- Holds two air bottles upright on a robot's deck and joins their outlets.
- Bottles: 120 mm across, about 1.9 kg each when full, with their regulators, neck down. They end in a 0.825-14 NGO male thread 10 mm long with its own sealing ring under a 26 mm shoulder. Each has its own on-off valve and check valve, and needs no pin in the port to open it. Centre of mass about 200 mm above the thread.
- Leave at least 30 mm between the bottles for hands.
- Outlet to a G1/8 hose fitting that seals on its face, at either end, just above the deck.
- Air at 55 bar.
- Stands on a 5 mm deck plate that can be reached from below before it is fitted.
- Jolts of 3 g, outdoors.
- Number needed: five a year.

One straight bar can be stand and manifold at once. I saw it from 40 x 30 mm flat bar of 6061, 199 mm long, and add only holes, two milled ends and a light facing cut round each bottle port.

The bottle ports are 155 mm apart, which leaves 35 mm between the bottles. Each is tapped 0.825-14 NGO, 11 mm deep, and a 3.5 mm bore leads down to a common gallery. The bottle's ring seals on the bar's top, under the 26 mm shoulder, and a scratch in the stock's skin would leak there. So the top must be faced 30 mm across round each port, to Ra 1.6. The program doesn't show this cut, which takes off 0.2 mm at most. The gallery is 8.8 mm across, the tapping drill's size for G1/8, and is drilled from both ends to meet in the middle. So the same hole takes the hose fitting at one end and a plug at the other. Both end faces are milled, because the fittings' rings seal on them.

The gallery lies 8 mm above the deck, with 3.1 mm of metal below its end threads. At 55 bar the wall there carries about 5.5 × 4.9 / 3.1 = 9 MPa.

Four M6 threads in the underside, 90 x 26 mm apart and 12 mm deep, take screws from below the deck. They pass the gallery with over 5 mm of metal between.

CAD program (build123d, mm):

```python
"""Bottle block. G1_2 stands for the bottles' 0.825-14 NGO thread, which has the diameter and pitch of G1/2 but not its flank angle."""

from build123d import *

BOTTLE_PITCH = 155
BOTTLE_BAR_H, BOTTLE_BAR_END, GALLERY_Z = 30, 22, 8
G1_8, G1_2 = 9.73, 20.96
UP, DOWN = (Align.CENTER, Align.CENTER, Align.MIN), (Align.CENTER, Align.CENTER, Align.MAX)
THREAD_PITCH = {3: 0.5, 4: 0.7, 5: 0.8, 6: 1, 8: 1.25, 10: 1.5, 12: 1.75, G1_8: 0.907, G1_2: 1.814}
SIDES = (1, -1)


def corners(w, h, at=(0, 0)):
    return [(at[0] + a * w / 2, at[1] + b * h / 2) for a in SIDES for b in SIDES]


def holes(plane, points, d, depth):
    """Holes that enter at the plane, against its normal."""
    with Locations(*[plane.location * Pos(*p) for p in points]):
        Cylinder(d / 2, depth, align=DOWN, mode=Mode.SUBTRACT)


def blind_taps(plane, points, d, depth):
    holes(plane, points, d, depth)
    holes(plane, points, round(d - THREAD_PITCH[d], 1), depth + 2 * THREAD_PITCH[d])


def top(z):
    return Plane.XY.offset(z)


def under(z):
    return Plane((0, 0, z), (1, 0, 0), (0, 0, -1))


def facing(at, way):
    return Plane(at, z_dir=way)


BOTTLE_BAR_HOLES = corners(90, 26, (BOTTLE_PITCH / 2, 0))

with BuildPart() as block:
    with Locations((BOTTLE_PITCH / 2, 0)):
        Box(BOTTLE_PITCH + 2 * BOTTLE_BAR_END, 40, BOTTLE_BAR_H, align=UP)
    ports = [(0, 0), (BOTTLE_PITCH, 0)]
    blind_taps(top(BOTTLE_BAR_H), ports, G1_2, 11)
    holes(top(BOTTLE_BAR_H), ports, 3.5, BOTTLE_BAR_H - GALLERY_Z)
    for x, s in ((-BOTTLE_BAR_END, -1), (BOTTLE_PITCH + BOTTLE_BAR_END, 1)):
        holes(facing((x, 0, GALLERY_Z), (s, 0, 0)), [(0, 0)], G1_8, 8)
        holes(facing((x, 0, GALLERY_Z), (s, 0, 0)), [(0, 0)], 8.8, BOTTLE_PITCH / 2 + BOTTLE_BAR_END)
    blind_taps(under(0), BOTTLE_BAR_HOLES, 6, 12)

result = block.part
```
